- A camera mast stands on a cross bar that is its hinge. This part steadies it sideways, one on each side.
- Datum: the hinge axis at the mast's middle; x sideways, z up the mast.
- Mast: 25.4 mm square aluminium tube, 3.2 mm wall.
- Cross bar: 25.4 mm square aluminium, 276 mm long, centred on the datum.
- Load: a person leans on the mast with 100 N sideways at z = 930.
- Room: the mast folds flat to the rear between two solar panels. Folded, everything beyond z = 23 must stay within 80 mm of the middle.
- The camera's picture should not sway.
- Outdoor use; 40 a year.

Without help, the mast's foot weld takes 100 × 0.93 = 93 N m, which is 50 MPa in the tube, beside a weld that softens it. A strut on each side turns that moment into push and pull on the cross bar.

The strut is a flat shape, laser cut from 15.88 mm 6061-T6 and welded at both ends. Being thinner than the 25.4 mm tube and bar, it leaves a 4.8 mm ledge on each side for a fillet weld.

Its foot stands on the bar from x = 65 to 83. The pair then works over about 148 mm, so each strut carries 93 / 0.148 = 630 N along the mast, a few MPa. The thickness is there for stiffness and welding.

The foot can't go further out. The outer edge slants inward, and at z = 23 it is at x = 79.4, just inside the 80 mm allowed beside the panels.

At the top the strut widens into a gusset that lies along the mast from z = 125 to 200, which spreads the load over 75 mm of weld. Above it the tube bends alone: at z = 200 it still takes 100 × 0.73 = 73 N m, or 39 MPa, and the gusset's weld softens it there. The tube is 6063-T6, which yields at about 60 MPa beside a weld, so it holds.

The part in build123d (millimetres):

```python
"""Mast strut, drawn flat: the origin is the brief's datum, but y runs up the mast, and the thickness lies half on each side of z = 0."""

from build123d import *

MAST = (25.4, 25.4, 3.175)
STRUT_T, STRUT_X, STRUT_WIDTH, STRUT_TOP, STRUT_GUSSET = 15.88, 83, 18, 200, 125


def outline(corners, windows=(), holes=()):
    """A flat shape from corners (x, y) or (x, y, radius), less windows of the same form and round holes (x, y, diameter)."""
    shapes = []
    for ring in (corners, *windows):
        with BuildSketch() as shape:
            Polygon(*[corner[:2] for corner in ring], align=None)
            for x, y, radius in (corner for corner in ring if len(corner) == 3):
                fillet(shape.vertices().sort_by_distance((x, y, 0))[0], radius)
        shapes.append(shape.sketch)
    with BuildSketch() as flat:
        add(shapes[0])
        for window in shapes[1:]:
            add(window, mode=Mode.SUBTRACT)
        for x, y, d in holes:
            with Locations((x, y)):
                Circle(d / 2, mode=Mode.SUBTRACT)
    return flat.sketch


def sheet(shape, thickness, plane=Plane.XY):
    """Adds a flat face of sheet, its underside on the plane."""
    extrude(plane.location * shape, thickness, dir=plane.z_dir)
    return plane


side = MAST[0] / 2
inner = side + (STRUT_X - STRUT_WIDTH - side) * (STRUT_TOP - 30 - STRUT_GUSSET) / (STRUT_TOP - 30 - side)
with BuildPart() as strut:
    corners = [(STRUT_X - STRUT_WIDTH, side), (STRUT_X, side), (side + 4, STRUT_TOP), (side, STRUT_TOP), (side, STRUT_GUSSET), (inner, STRUT_GUSSET, 5)]
    sheet(outline(corners), STRUT_T, Plane.XY.offset(-STRUT_T / 2))

result = strut.part
```
